Wanted: the driven gear of a toy's propeller, which also serves as the propeller's bearing. Heights are from the underside of the teeth.

1. Pinion: PA6, 13 teeth, module 0.3, 20°, profile shift +0.25, 7.95 mm away, spanning -0.6 to 2.7. The reduction is about 3 to 1.
2. It turns on a fixed steel tube, 2.0 mm outside, at 13,300 rpm, greased.
3. A steel washer, 3.5 mm across, lies at 2.4 and takes the lift, up to 0.3 N. Leave 0.25 mm of play.
4. The propeller's hub, 6.8 mm across, comes up to 1.1. Its socket is 4.6 mm round with flats 3.8 apart at the mouth, tapers by 0.19 mm and is 7.3 deep.
5. Torque is 2.4 mN m, and 5.5 in a jam.
6. Production is 300,000 a year.

Acetal slides well on steel and holds small teeth accurately, so one moulding can be both gear and bearing.

The distance gives 53 - 13 = 40 teeth, a ratio of 3.08. A shift of -0.25 cancels the pinion's. The addendum is 1.1 modules before the shift, to keep the teeth in mesh over the bore's play.

A 2 mm gear alone would wobble on its tube. A stem 7 mm long makes the bore 8 mm long, so 0.15 mm of play lets it tilt only about 1 degree. The stem has two flats, which carry the torque, and is 0.06 mm larger than the propeller's socket.

The gear is cored out from below, which leaves a 0.9 mm web, a 0.8 mm rim and room for the propeller's hub. A boss 0.15 mm high meets the washer, so the lift rubs close to the axis and not at the teeth.

CAD program (build123d, mm):

```python
"""Gear. The teeth stand on z = 0. It is cored out from below, where the stem hangs with two flats for the propeller."""

import math
from build123d import *

LEAD_IN = 0.3
JOURNAL_D = 2
JOURNAL_PLAY = 0.15
WALL = 0.8
DRAFT = 0.75
MODULE = 0.3
GEAR_TEETH = 40
SHIFT = 0.25
BACKLASH = 0.06
GEAR_ADDENDUM, DEDENDUM = 1.1, 1.45  # in modules: long teeth stay in mesh over the bore's play
GEAR_W = 2
GEAR_WEB = 0.9
GEAR_BOSS_D = 5.5
GEAR_BOSS_H = 0.15
STEM_D, STEM_FLATS, STEM_L, STEM_PRESS = 4.6, 3.8, 7, 0.06
LEAN = math.tan(math.radians(DRAFT))
GEAR_RIM_R = MODULE * (GEAR_TEETH / 2 - DEDENDUM - SHIFT) - WALL


def polar(radius, angle):
    return radius * math.cos(math.radians(angle)), radius * math.sin(math.radians(angle))


def pin(d, z_tip, z_root, draft=DRAFT):
    """A round post or cored hole, d across at its tip, that widens toward its root."""
    root = d + 2 * abs(z_root - z_tip) * math.tan(math.radians(draft))
    with BuildPart() as part:
        with BuildSketch(Plane.XZ):
            Polygon((0, z_tip), (d / 2, z_tip), (root / 2, z_root), (0, z_root), align=None)
        revolve(axis=Axis.Z)
    return part.part


def rib(length, width, z_tip, z_root, draft=DRAFT):
    """A rib or cored slot along x, length by width at its tip, that widens toward its root."""
    grow = 2 * abs(z_root - z_tip) * math.tan(math.radians(draft))
    with BuildPart() as part:
        with BuildSketch(Plane.XY.offset(z_tip)):
            Rectangle(length, width)
        with BuildSketch(Plane.XY.offset(z_root)):
            Rectangle(length + grow, width + grow)
        loft(ruled=True)
    return part.part


def turned(*outline):
    """A body of revolution about z from its (radius, height) corners."""
    with BuildPart() as part:
        with BuildSketch(Plane.XZ):
            with BuildLine():
                Polyline(*outline, close=True)
            make_face()
        revolve(axis=Axis.Z)
    return part.part


def lead_in(d, z, way, size=LEAD_IN):
    """The chamfer at the mouth z of a bore that runs up (way 1) or down (way -1)."""
    return turned((0, z), (d / 2 + size, z), (d / 2 - size, z + 2 * way * size), (0, z + 2 * way * size))


def gear_outline(teeth, shift, addendum=1):
    """Involute spur teeth of 20 degrees, with a tooth on +x."""
    pitch_r, pressure = MODULE * teeth / 2, math.radians(20)
    base, tip, root = pitch_r * math.cos(pressure), pitch_r + MODULE * (addendum + shift), pitch_r - MODULE * (DEDENDUM - shift)
    thick = MODULE * (math.pi / 2 + 2 * shift * math.tan(pressure)) - BACKLASH / 2
    involute = lambda a: math.tan(a) - a
    half = lambda r: math.degrees(thick / 2 / pitch_r + involute(pressure) - involute(math.acos(min(base / r, 1))))
    radii = [root + (tip - root) * k / 4 for k in range(5)]
    with BuildSketch() as sketch:
        with BuildLine():
            for k in range(teeth):
                middle, following = 360 * k / teeth, 360 * (k + 1) / teeth
                Spline(*[polar(r, middle - half(r)) for r in radii])
                RadiusArc(polar(tip, middle - half(tip)), polar(tip, middle + half(tip)), -tip)
                Spline(*[polar(r, middle + half(r)) for r in radii[::-1]])
                RadiusArc(polar(root, middle + half(root)), polar(root, following - half(root)), -root)
        make_face()
    return sketch.sketch


def stem(length, grow=0):
    """The gear's stem, or its socket in the propeller: round with two flats, tapering down from z = 0."""
    with BuildPart() as part:
        add(pin(STEM_D + grow - 2 * length * LEAN, -length, 0))
        add(rib(2 * STEM_D, STEM_FLATS + grow - 2 * length * LEAN, -length, 0), mode=Mode.INTERSECT)
    return part.part


web_z, top, bore = GEAR_W - GEAR_WEB, GEAR_W + GEAR_BOSS_H, JOURNAL_D + JOURNAL_PLAY
end = web_z - STEM_L
with BuildPart() as part:
    extrude(gear_outline(GEAR_TEETH, -SHIFT, GEAR_ADDENDUM), GEAR_W)
    add(pin(2 * GEAR_RIM_R - 0.4, web_z, 0, draft=10), mode=Mode.SUBTRACT)
    add(pin(GEAR_BOSS_D, top, GEAR_W, draft=30))
    with Locations((0, 0, web_z)):
        add(stem(STEM_L, STEM_PRESS))
    add(turned((STEM_FLATS / 2 - 0.2, end), (STEM_D, end), (STEM_D, end + STEM_D - STEM_FLATS / 2 + 0.2)), mode=Mode.SUBTRACT)
    add(pin(bore, end, top, draft=0), mode=Mode.SUBTRACT)
    add(lead_in(bore, top, -1, 0.15), mode=Mode.SUBTRACT)
    add(lead_in(bore, end, 1, 0.15), mode=Mode.SUBTRACT)

result = part.part
```
